A toy steam engine needs a shaft that turns an 18 mm piston stroke into rotation at 1,000 rpm. Measured along its axis from the front face of the front bearing, it runs in 3.25 mm holes in two 1.5 mm steel legs whose outer faces lie at 0 and 22.5 mm, with a flywheel of 3.2 mm bore between them; the piston rod's eye, 3.25 mm in bore and 1.2 mm thick, is centred 12 mm in front, and a 1.5 mm collar sits behind it from 9.5 to 11 mm. Behind the rear leg, pulleys for a 1/8 inch shaft need 15 mm. The rod pushes with up to 9.5 N while the flywheel is held still, and the parts run in oil and drips of hot water; 1,000 a year, without press tools.

The pulleys fix the diameter at 1/8 inch, and one bent rod of that size makes shaft, web and pin without a joint that could slip. The held load bends it at the front leg with 9.5 x 12.8 = 122 N mm and twists it with 86 N mm, together about 45 MPa.

C10C steel is soft enough for the tight bends. Their centreline radius is 3.2 mm, half a diameter on the inside, which fits two bends into the 9 mm throw.

The web stands 4 mm in front of the leg, leaving 2.4 mm of air. The pin runs 12 mm forward from it, ending 3.4 mm beyond the eye. The shaft runs 44 mm back and leaves 17.5 mm for a pulley. It is blackened against rust.

The model, in FreeCAD:

```python
"""Crankshaft; y runs back along the shaft's axis from the web's middle, 4 mm in front of the front bearing's face."""

import math

import FreeCAD as App
import Part
from FreeCAD import Vector

THROW = 9
SHAFT_D = 25.4 / 8
SHAFT_L = 44
CRANK_PIN_L = 12
CRANK_BEND = 3.2


def crank_path():
    pin_end = Vector(0, -CRANK_PIN_L, -THROW)
    pin_bend = Vector(0, -CRANK_BEND, -THROW)
    web_bottom = Vector(0, 0, -THROW + CRANK_BEND)
    web_top = Vector(0, 0, -CRANK_BEND)
    shaft_bend = Vector(0, CRANK_BEND, 0)
    shaft_end = Vector(0, SHAFT_L, 0)

    # distance of each bend's middle from the two lines it joins
    m = CRANK_BEND * (1 - math.sqrt(0.5))

    return Part.Wire([
        Part.LineSegment(pin_end, pin_bend).toShape(),
        Part.Arc(pin_bend, Vector(0, -m, -THROW + m), web_bottom).toShape(),
        Part.LineSegment(web_bottom, web_top).toShape(),
        Part.Arc(web_top, Vector(0, m, -m), shaft_bend).toShape(),
        Part.LineSegment(shaft_bend, shaft_end).toShape(),
    ])


path = crank_path()

profile = Part.Wire(
    Part.makeCircle(SHAFT_D / 2, Vector(0, -CRANK_PIN_L, -THROW), Vector(0, 1, 0))
)
result = path.makePipeShell([profile], True, False)

Part.show(result)
```
